- Carries a 200 kg palletizing robot on a plinth of 1,200 x 800 mm. Datum: floor and waist axis, x forward.
- Waist reducer: carrier 340 across on a face at z 270, spigot 200 x 8, twelve M16 threads on 290, dowel 12 at radius 145. Its screws come from below.
- At the waist's zero a 10 mm pin passes through the turret into the base at x -235, y -130.
- Cables pass up the axis in a liner 89.6 across, whose collar, 102 x 4, lies under the spigot.
- Connector plate 220 x 260, centred at x -559, z 180, leaning 12 degrees; cables enter behind it, through a split gland 100 x 66 at z 108. Its nose seals in a 50 mm hole, and four M6 screws on 80 x 44 hold it.
- Stop dog, 30 thick, pivots at x -420 on z 310 and swings 32 degrees each way. A blow on it reaches about 190 kN. A spring pulls it back to the middle from a 6 mm pin in the connector box's top, at x -515.
- Fork pockets bolt to both sides at x -125 and 70, z 84 and 144. The robot weighs 1,500 kg.
- Tilting moment about 18 kN m at rest, twice that in a hard stop.
- Dust and splashes; 300 a year.

The moment enters through a ring of screws and must leave at the plinth's edge, so the base is a hollow bell on four wide feet, 920 x 640 mm. Ductile iron, sand cast upside down over one core, gives that shape in one piece at 300 a year.

Walls are 12 mm and slope 7.5 degrees. Under the reducer's screws the roof is 35 mm thick, and a ring and eight ribs, 14 thick and 90 deep, carry its load to the walls. The open floor lets a wrench reach the twelve screws.

Eight anchor holes stand at x ±395. At 36 kN m sideways the four on the lifted side, on average 0.56 m from the far edge, pull 36 / (4 x 0.56) = 16 kN each.

The dog swings in a pocket whose walls back it beyond the point of impact, so its pivot screw doesn't take the blow alone. A cast bulkhead shuts the connector box off from the open base. The side pads thicken toward the floor, where the iron feeds them as they freeze.

The part in FreeCAD (millimetres):

```python
"""Base."""

import math
import FreeCAD as App
import Part
from FreeCAD import Vector


def polar(r, angle, centre=(0, 0)):
    return centre[0] + r * math.cos(math.radians(angle)), centre[1] + r * math.sin(math.radians(angle))


def bolt_circle(d, count, first=0, centre=(0, 0)):
    return tuple(polar(d / 2, first + 360 * k / count, centre) for k in range(count))


def plane(at, x_dir, z_dir):
    x, z = Vector(*x_dir), Vector(*z_dir)
    return App.Placement(Vector(*at), App.Rotation(x, z.cross(x), z, "ZXY"))


DRAFT, STOCK, LEAD_IN, BLEND = 1.5, 4, 1, 4
PITCH = {3: 0.5, 4: 0.7, 5: 0.8, 6: 1, 8: 1.25, 10: 1.5, 12: 1.75, 16: 2}
CLEARANCE = {3: 3.4, 4: 4.5, 5: 5.5, 6: 6.6, 8: 9, 10: 11, 12: 13.5, 16: 17.5}
DRILL_POINT = 118
SNUG = 0.02
RIM_BREAK, RIM_TIP = 1, 1.5  # the chamfer round a faced boss, wide enough for the casting's scatter, and how deep its cutter's point runs
MOUTH = 0.4  # the chamfer on a hole that a hand meets
DOWEL_FLOAT = 1  # each way along the slot that takes a reducer's dowel
TOOLING = 9  # holes by which a casting is bolted to the mill's table
ZERO_PIN = 10
WAIST_ZERO = (-235, -130)
# hollow two-stage cycloidal reducer, size 400C, 35.6 to 1, 3920 N m
WAIST_REDUCER = {"spigot": (200, 8), "out_holes": bolt_circle(290, 12, 15), "dowel": (12, polar(145, 60))}
DOWEL_SEAT = 1.25  # diameters of a dowel that are pressed into its carrier; as much stands out
BASE_TOP, FOOT_TOP, BASE_WALL, BASE_CEILING, BASE_ROOF, BASE_SLOPE = 270, 36, 12, 244, 235, 7.5
FEET = [(380, -240), (380, 240), (-380, 240), (-380, -240)]
FOOT_R, FOOT_BAY = 80, 285
SOLE_D, BASE_BOSS = 2 * FOOT_R - 8, 350  # the faced bosses under each foot and under the reducer
SIDE_PAD, SIDE_PAD_LEAN = 310, 3
SIDE_PAD_BACK = 276  # upright, so that each pad thickens toward the floor, from where it is fed
SIDE_PAD_OUTLINE = [(100, 20, 10), (72, 142, 30), (-127, 142, 30), (-155, 20, 10)]
FORK_HOLES = tuple((x, up) for x in (-125, 70) for up in (50, 110))  # M16 in each pad, for the fork pockets that the robot travels with
RIB, RIB_RING, RIB_UNDER, RIB_ANGLES = 14, 180, 155, (0, 38, 90, 142)  # a ring under the reducer's seat, and eight ribs from it to the walls
ANCHOR_HOLES = tuple((math.copysign(395, x), y + math.copysign(1, y) * across) for x, y in FEET for across in (-45, 40))
WASHER_SEAT = 42  # its cutter runs out into a cast vee, which leaves no sharp rim
BASE_DOWELS = ((335, -265), (335, 265))
BASE_TOOLING = tuple((x, y) for x in (-300, 290) for y in (-295, 295))
BASE_BODY = [(308, -112, 55), (308, 112, 55), (130, 235, 70), (-160, 245, 60), (-345, 80, 55), (-345, -80, 55), (-160, -245, 60), (130, -235, 70)]
BOX_FRONT, BOX_BACK, BOX_HALF, BOX_TOP, BOX_LEAN = -365, -590, 135, 330, 12
PLATE_WINDOW = (176, 216)
WINDOW_R = 12
WINDOW_CHAMFER = 2
PLATE_HOLES = tuple((x, y) for x in (-100, -34, 34, 100) for y in (-118, -40, 40, 118) if abs(x) > PLATE_WINDOW[0] / 2 or abs(y) > PLATE_WINDOW[1] / 2)
DOG_X, DOG_SEAT, DOG_THICK, DOG_LONG, DOG_HUB, DOG_TIP, DOG_SWING = -420, 310, 30, 160, 28, 18, 32  # it lets the waist pass 180 by 2 degrees
DOG_BLOCK, DOG_BLOCK_TOP = [(-324, -117, 14), (-324, 117, 14), (-472, 117, 14), (-472, -117, 14)], DOG_SEAT + DOG_THICK
DOG_TAIL, DOG_TAIL_R, DOG_ANCHOR, DOG_SPRING_Z = 34, 9, 95, DOG_BLOCK_TOP + 8  # the spring's two pins lie behind the pivot
SPRING_PIN = (6, 35, 4.2, 3)
BULKHEAD = (-392, -374)  # it shuts the connector box off from the open base
ENTRY_Z = 108
ENTRY_CORED = 38
ENTRY_BORE = 50
ENTRY_HOLES = tuple((x, y) for x in (-40, 40) for y in (-22, 22))
CABLE_WAY = 93
LINER_COLLAR = (102, 4)
FRAME_EARTHS = [(-404, y, 255) for y in (-70, 70)]
EARTH_PAD_D = 16
SLOPE = math.tan(math.radians(DRAFT))
FLOOR = App.Placement()
RIGHT_SIDE = plane((0, 0, 0), (1, 0, 0), (0, -1, 0))


def belt_normal(a, ra, b, rb):
    """The way that the straight run from one round to the next looks."""
    return math.degrees(math.atan2(b[1] - a[1], b[0] - a[0]) - math.acos(max(-1, min(1, round((ra - rb) / math.dist(a, b), 12)))))


def outline(rounds, inset=0.0, z=0):
    """The line that a belt takes about the rounds."""
    circles = []
    for k, item in enumerate(rounds):
        if not isinstance(item, tuple):
            (xa, ya, ra), (xb, yb, rb) = rounds[k - 1], rounds[(k + 1) % len(rounds)]
            span = math.dist((xa, ya), (xb, yb))
            turn = math.acos(((ra + item) ** 2 + span ** 2 - (rb + item) ** 2) / (2 * (ra + item) * span))
            item = (*polar(ra + item, math.degrees(math.atan2(yb - ya, xb - xa) - turn), (xa, ya)), -item)
        circles.append((item[:2], item[2] - inset))
    pairs = list(zip(circles, circles[1:] + circles[:1]))
    normals = [belt_normal(*a, *b) for a, b in pairs]
    edges = []
    for k, ((a, ra), (b, rb)) in enumerate(pairs):
        swing = (normals[k] - normals[k - 1]) % 360 - 360 * (ra < 0)
        edges.append(Part.Arc(*(Vector(*polar(ra, normals[k - 1] + swing * share, a), z) for share in (0, 0.5, 1))).toShape())
        start, end = polar(ra, normals[k], a), polar(rb, normals[k], b)
        if math.dist(start, end) > 1e-3:
            edges.append(Part.LineSegment(Vector(*start, z), Vector(*end, z)).toShape())
    return Part.Wire(edges)


def rectangle(x0, x1, half, r):
    """The rounds at the corners of a rectangle."""
    return [(x1 - r, r - half, r), (x1 - r, half - r, r), (x0 + r, half - r, r), (x0 + r, r - half, r)]


def edges_at(shape, z):
    return [edge for edge in shape.Edges if abs(edge.CenterOfMass.z - z) < 1e-3]


def slab(rounds, z0, z1, edge=0, on=FLOOR, draft=DRAFT, inset=0.0):
    """A drafted plate, widest at z0, its far edge rounded."""
    wires = [outline(rounds, inset + abs(z - z0) * math.tan(math.radians(draft)), z) for z in (z0, z1)]
    plate = Part.makeLoft(wires, True, True)
    if edge:
        plate = plate.makeFillet(edge, edges_at(plate, z1))
    return plate.transformed(on.toMatrix())


def revolved(points, on=FLOOR):
    corners = [Vector(p[0], 0, p[1]) for k, p in enumerate(points) if math.dist(p, points[k - 1]) > 1e-6]
    ring = Part.Face(Part.makePolygon(corners + corners[:1])).revolve(Vector(0, 0, 0), Vector(0, 0, 1), 360)
    if ring.Volume < 0:
        ring.reverse()
    return ring.transformed(on.toMatrix())


def boss(at, d, z0, z1, on=FLOOR):
    """A drafted boss that is d across at its top, z1."""
    place = on.multiply(App.Placement(Vector(*at, 0), App.Rotation()))
    return revolved([(0, z0), (d / 2 + SLOPE * abs(z1 - z0), z0), (d / 2, z1), (0, z1)], place)


def new_edges(joined, parts):
    """The edges along which the parts meet."""
    old = Part.makeCompound([edge for part in parts for edge in part.Edges if not edge.Degenerated])

    def is_new(edge):
        first, last = edge.ParameterRange
        points = [edge.valueAt(first + share * (last - first)) for share in (0.3, 0.45, 0.6)]
        return all(Part.Vertex(point).distToShape(old)[0] > 1e-3 for point in points)

    return [edge for edge in joined.Edges if not edge.Degenerated and is_new(edge)]


def blended(body, *bosses, r=BLEND):
    """Joins each boss to the body with a fillet round its foot."""
    for each in bosses:
        joined = body.fuse(each).removeSplitter()
        body = joined.makeFillet(r, new_edges(joined, (body, each)))
    return body


def bore_core(d, z0, z1, prints=30):
    """A round core with a tapered print at each end."""
    return revolved([(0, z0 - prints - 2), (d / 2 - 3, z0 - prints), (d / 2, z0), (d / 2, z1), (d / 2 - 3, z1 + prints), (0, z1 + prints + 2)])


def facing(at, z, way=1, on=FLOOR):
    """The plane of a face at height z that looks up (1) or down (-1)."""
    return plane(on.multVec(Vector(*at, z)), on.Rotation.multVec(Vector(1, 0, 0)), on.Rotation.multVec(Vector(0, 0, way)))


def radial(r, angle, z, tilt=0):
    """The plane of a spot on a rim; tilt turns it upward."""
    out, up = polar(1, tilt)
    return plane((*polar(r, angle), z), (*polar(1, angle + 90), 0), (*polar(out, angle), up))


def beyond(on):
    """All that lies on the side to which a plane looks."""
    return Part.makeBox(2000, 2000, 2000, Vector(-1000, -1000, 0)).transformed(on.toMatrix())


def faced(on, d, inner=0, rim=0):
    """rim: the diameter of the cast boss, whose edge is chamfered"""
    broken_rim = [(rim / 2 - RIM_BREAK + k * RIM_TIP, -deep) for k, deep in enumerate((0, RIM_TIP, 0)) if rim]
    return [revolved([(inner / 2, 0), *broken_rim, (d / 2, 0), (d / 2, STOCK + 1), (inner / 2, STOCK + 1)], on)]


def flat(on, wide, high):
    return [Part.makeBox(wide, high, STOCK + 1, Vector(-wide / 2, -high / 2, 0)).transformed(on.toMatrix())]


def broken(on, long):
    """A chamfer on the edge along the plane's y, with the metal toward -x."""
    points = [Vector(x - RIM_BREAK, -long / 2, z) for x, z in ((-1, 1), (RIM_TIP, -RIM_TIP), (2 * RIM_TIP + 1, 1))]
    wedge = Part.Face(Part.makePolygon(points + points[:1]))
    return [wedge.extrude(Vector(0, long, 0)).transformed(on.toMatrix())]


def bored(on, d, depth, top=0, lead=LEAD_IN):
    r = d / 2
    return [revolved([(0, 0.5 - top), (r + lead + 0.5, 0.5 - top), (r, -top - lead), (r, -depth), (0, -depth)], on)]


def slotted(on, d, depth):
    """For a dowel of that diameter, along the plane's x."""
    rounds = [(way * DOWEL_FLOAT, 0, (d + SNUG) / 2) for way in (-1, 1)]
    return [Part.Face(outline(rounds, z=-depth)).extrude(Vector(0, 0, depth + 1)).transformed(on.toMatrix())]


def drill_tip(d):
    return d / 2 / math.tan(math.radians(DRILL_POINT / 2))


def holes(on, points, d, depth, drill, deep, mouth):
    """drill, deep: diameter and full depth of the drill that a hole starts with."""
    r = d / 2
    point = [(0, -deep)] if drill > 25 else [(web, -deep - drill_tip(drill - 0.1)) for web in (0.05, 0)]
    rim = [(r + mouth + 1, 1), (r, -mouth)] if mouth else [(r, 1)]
    hole = revolved([(0, 1), *rim, (r, -depth), (drill / 2, -depth), (drill / 2, -deep), *point])
    return [hole.translated(Vector(*at, 0)).transformed(on.toMatrix()) for at in points]


def drilled(on, points, d, depth, mouth=0):
    return holes(on, points, d, depth, d, depth, mouth)


def reamed(on, points, d, depth, mouth=0):
    return holes(on, points, d, depth, d - 0.15, depth, mouth)


def tapped(on, points, d, depth, mouth=0):
    pitch = PITCH[d]
    return holes(on, points, d, depth, round(d - pitch + 0.01, 1), depth + math.ceil(3 * pitch), mouth)


def machined(piece, features):
    for chips in features:
        piece = piece.cut(chips)
    return piece


CENTRE = ((0, 0),)


def dowel_slot(on, unit):
    """The pilot centres a reducer's carrier, and its dowel only clocks it: the slot points at the axis."""
    d, at = unit["dowel"]
    middle = on.multVec(Vector(*at, 0))
    return slotted(plane(middle, middle - on.Base, on.Rotation.multVec(Vector(0, 0, 1))), d, DOWEL_SEAT * d + 1)


def spring_pin_hole(on, height):
    """height: the face's, above the floor."""
    d, long, _, head = SPRING_PIN
    return drilled(on, CENTRE, d, height - (DOG_SPRING_Z + head - long))


def box_back(z):
    return BOX_BACK + (z - FOOT_TOP) * math.tan(math.radians(BOX_LEAN))


BASE_SEAT, BASE_INSIDE, FOOT_FACE = facing((0, 0), BASE_TOP), facing((0, 0), BASE_ROOF, -1), facing((0, 0), FOOT_TOP)
BOX_FACE = plane((box_back(180), 0, 180), (0, -1, 0), (-polar(1, BOX_LEAN)[0], 0, polar(1, BOX_LEAN)[1]))
WASHER_FACE = facing((0, 0), FOOT_TOP - 2)
BASE_PILOT = WAIST_REDUCER["spigot"][1] + 0.2
EARTH_PADS = [plane(at, (0, 0, 1), (-1, 0, 0)) for at in FRAME_EARTHS]
ENTRY_FACE, PAD_FACES = radial(-BULKHEAD[0], 180, ENTRY_Z), [radial(SIDE_PAD, angle, FOOT_TOP - 2, SIDE_PAD_LEAN) for angle in (-90, 90)]

BASE_FIRST = [drilled(FOOT_FACE, BASE_TOOLING, TOOLING, FOOT_TOP + STOCK, MOUTH)]  # tooling holes
BASE_CUTS = [
    *(faced(facing(foot, 0, -1), 2 * FOOT_R, rim=SOLE_D) for foot in FEET),  # feet
    faced(BASE_SEAT, BASE_BOSS + 6, CABLE_WAY - STOCK, BASE_BOSS),  # reducer face
    bored(BASE_SEAT, WAIST_REDUCER["spigot"][0], BASE_PILOT),  # reducer pilot
    bored(BASE_SEAT, LINER_COLLAR[0] + 1, BASE_PILOT + LINER_COLLAR[1], BASE_PILOT),  # liner seat
    drilled(BASE_SEAT, WAIST_REDUCER["out_holes"], CLEARANCE[16], BASE_TOP - BASE_ROOF + 1),  # carrier screws
    dowel_slot(BASE_SEAT, WAIST_REDUCER),
    broken(plane((box_back(STOCK), 0, STOCK), (-1, 0, 0), (0, 0, -1)), 2 * BOX_HALF),  # lower edge of the gasket face
    faced(facing((DOG_X, 0), DOG_SEAT), 2 * DOG_HUB),  # dog seat
    tapped(facing((DOG_X, 0), DOG_SEAT), CENTRE, 16, 28),  # dog pivot
    drilled(WASHER_FACE, ANCHOR_HOLES, 24, FOOT_TOP, MOUTH),  # anchor holes
    reamed(FOOT_FACE, BASE_DOWELS, 16, FOOT_TOP + 1, MOUTH),  # floor dowels
]
BASE_SPOTS = [
    faced(BASE_INSIDE, 330, 250),  # screw seat
    *(faced(facing(at, 0, on=WASHER_FACE), WASHER_SEAT) for at in ANCHOR_HOLES),  # washer seats
]
GASKET_FACE = flat(facing((0, -12), 0, on=BOX_FACE), 2 * BOX_HALF, BOX_TOP + 12)
BASE_LAST = [
    tapped(BOX_FACE, PLATE_HOLES, 6, 13),  # plate screws
    *(tapped(pad, CENTRE, 6, 12) for pad in EARTH_PADS),  # earth screws
    tapped(ENTRY_FACE, ENTRY_HOLES, 6, 11),  # entry screws
    drilled(ENTRY_FACE, CENTRE, ENTRY_BORE, BULKHEAD[1] - BULKHEAD[0] + STOCK),  # cable entry
    reamed(facing(WAIST_ZERO, BASE_TOP - STOCK), CENTRE, ZERO_PIN, 14),  # zeroing hole
    spring_pin_hole(facing((DOG_X - DOG_ANCHOR, 0), BOX_TOP), BOX_TOP),
    *(tapped(face, tuple((way * x, up) for x, up in FORK_HOLES), 16, 38, MOUTH) for face, way in zip(PAD_FACES, (1, -1))),  # fork pocket screws
]


def connector_box(wall, z0, stock=0):
    wires = []
    for z in (z0, BOX_TOP - wall):
        back, front = box_back(z) + wall - stock, BOX_FRONT - wall + (BOX_TOP - z) * SLOPE
        wires.append(outline(rectangle(back, front, BOX_HALF - min(wall, BASE_WALL) - z * SLOPE, 14), z=z))
    box = Part.makeLoft(wires, True, True)
    return box.makeFillet(8, edges_at(box, BOX_TOP - wall))


def side_pads():
    reach = SIDE_PAD + STOCK
    pads = Part.Face(outline(SIDE_PAD_OUTLINE, z=-reach)).extrude(Vector(0, 0, 2 * reach)).transformed(RIGHT_SIDE.toMatrix())
    for face in PAD_FACES:
        pads = pads.cut(beyond(face))
    pads = pads.cut(beyond(facing((0, 0), FOOT_TOP - 2, -1)))
    rims = [edge for edge in pads.Edges if edge.CenterOfMass.z > FOOT_TOP - 1
            and any(abs(face.inverse().multVec(edge.CenterOfMass).z) < 1e-3 for face in PAD_FACES)]
    return pads.makeFillet(6, rims)


def base_skin():
    body = blended(slab(BASE_BODY, FOOT_TOP - 2, BASE_TOP - STOCK, 10, draft=BASE_SLOPE), side_pads(), r=2 * BLEND)
    feet = slab([(*FEET[0], FOOT_R), FOOT_BAY, *((*foot, FOOT_R) for foot in FEET[1:])], STOCK, FOOT_TOP, 6)
    base = blended(body, feet, connector_box(0, STOCK, STOCK), boss((0, 0), BASE_BOSS, BASE_ROOF, BASE_TOP + STOCK))
    base = base.cut([revolved([(WASHER_SEAT / 2 + x * RIM_TIP, z * RIM_TIP) for x, z in ((-2, 1), (0, -1), (2, 1))], facing(at, FOOT_TOP)) for at in ANCHOR_HOLES])
    for _, y in FEET[2:]:
        gusset = slab([(-170, y * 0.98, 17), (-435, y * 0.98, 17)], FOOT_TOP - 2, 250)
        gusset = gusset.cut(beyond(plane((-455, 0, FOOT_TOP), (0, 1, 0), (-2, 0, 2.4))))
        base = base.fuse(gusset)
    base = base.fuse([boss(foot, SOLE_D, STOCK + 1, -STOCK) for foot in FEET])
    base = base.fuse(slab(DOG_BLOCK, FOOT_TOP, DOG_BLOCK_TOP, 3)).removeSplitter()
    pocket = [(DOG_X, 0, DOG_HUB + 5), *((*polar(DOG_LONG, way * DOG_SWING, (DOG_X, 0)), DOG_TIP + 0.2) for way in (-1, 1))]  # its walls back the dog beyond where the pin strikes
    base = base.cut([slab(pocket, DOG_BLOCK_TOP + 1, DOG_SEAT - STOCK, 2),
                     boss((DOG_X, 0), 2 * (DOG_TAIL + DOG_TAIL_R + STOCK), DOG_BLOCK_TOP + 1, DOG_SEAT - STOCK)]).removeSplitter()
    return base.fuse(boss((DOG_X, 0), 2 * DOG_HUB - 10, BASE_ROOF, DOG_SEAT + STOCK)).removeSplitter()


def base_prints():
    """The core's ends: under the floor, in the cable way, and in the plate's window, where it touches the mould."""
    wide, high = PLATE_WINDOW
    rounds = rectangle(-wide / 2, wide / 2, high / 2, WINDOW_R)
    window = slab(rounds, -40, -WINDOW_CHAMFER, on=BOX_FACE, draft=0)
    window = window.fuse(slab(rounds, -WINDOW_CHAMFER, polar(STOCK, BOX_LEAN)[0], on=BOX_FACE, draft=-45))
    return [slab(BASE_BODY, STOCK, -60, inset=BASE_WALL), bore_core(CABLE_WAY, BASE_ROOF, BASE_TOP + STOCK), window]


def base_ribs():
    """The roof's underside with its ring and ribs."""
    long, high = -sum(BULKHEAD), BASE_CEILING + 1 - RIB_UNDER
    outside = RIB_RING + RIB / 2
    bars = [Part.makeBox(long, RIB, high, Vector(-long / 2, -RIB / 2, RIB_UNDER)).rotated(Vector(0, 0, 0), Vector(0, 0, 1), angle) for angle in RIB_ANGLES]
    ribs = Part.makeCylinder(outside, high, Vector(0, 0, RIB_UNDER)).multiFuse(bars).removeSplitter()
    corners = [edge for edge in edges_at(ribs, RIB_UNDER + high / 2) if abs(math.hypot(edge.CenterOfMass.x, edge.CenterOfMass.y) - outside) < 1e-3]
    ribs = ribs.makeFillet(3 * BLEND, corners)
    ribs = ribs.cut(Part.makeCylinder(RIB_RING - RIB / 2, high + 2, Vector(0, 0, RIB_UNDER - 1)))
    roof = Part.makeCylinder(-BULKHEAD[0], BASE_TOP - BASE_CEILING, Vector(0, 0, BASE_CEILING))
    return blended(roof, ribs, r=1.5 * BLEND)


def base_core():
    core = slab(BASE_BODY, FOOT_TOP, BASE_CEILING + 1, 7, draft=BASE_SLOPE, inset=BASE_WALL)
    core = core.fuse(slab(BASE_BODY, FOOT_TOP, STOCK, draft=0, inset=BASE_WALL))
    core = core.common(Part.makeBox(-2 * BOX_BACK, 2 * SIDE_PAD_BACK, BASE_TOP, Vector(BOX_BACK, -SIDE_PAD_BACK, 0)))
    core = core.cut(base_ribs())
    core = core.fuse(connector_box(22, 22)).removeSplitter()
    wide = 100 - RIB
    core = core.fuse([Part.makeBox(50, wide, DOG_SEAT, Vector(BOX_FRONT - 25, way * (100 + RIB) / 2 - wide / 2, FOOT_TOP)) for way in (-1, 1)])  # they hollow the dog's block
    core = core.cut(revolved([(125, BASE_TOP), (128, BASE_ROOF - STOCK), (162, BASE_ROOF - STOCK), (165, BASE_TOP)]))
    core = core.cut(Part.makeBox(BULKHEAD[1] - BULKHEAD[0], 2 * BOX_HALF, BOX_TOP, Vector(BULKHEAD[0], -BOX_HALF, STOCK)))
    core = core.fuse(Part.makeCylinder(ENTRY_CORED / 2, 80, Vector(0, 0, -40)).transformed(ENTRY_FACE.toMatrix()))
    core = core.cut(slab(DOG_BLOCK, DOG_SEAT + FOOT_TOP, DOG_SEAT - STOCK - 20, 3))
    core = core.cut([boss((DOG_X, 0), 40, BOX_TOP, DOG_SEAT - 48), *(boss((0, 0), EARTH_PAD_D, -25, 0, pad) for pad in EARTH_PADS)])
    for end in base_prints():
        core = core.fuse(end)
    return core.removeSplitter()


def make_base():
    blank = base_skin().cut(base_core()).removeSplitter()
    return machined(blank, BASE_FIRST + BASE_CUTS + BASE_SPOTS + [GASKET_FACE] + BASE_LAST)


result = make_base()
Part.show(result)
```
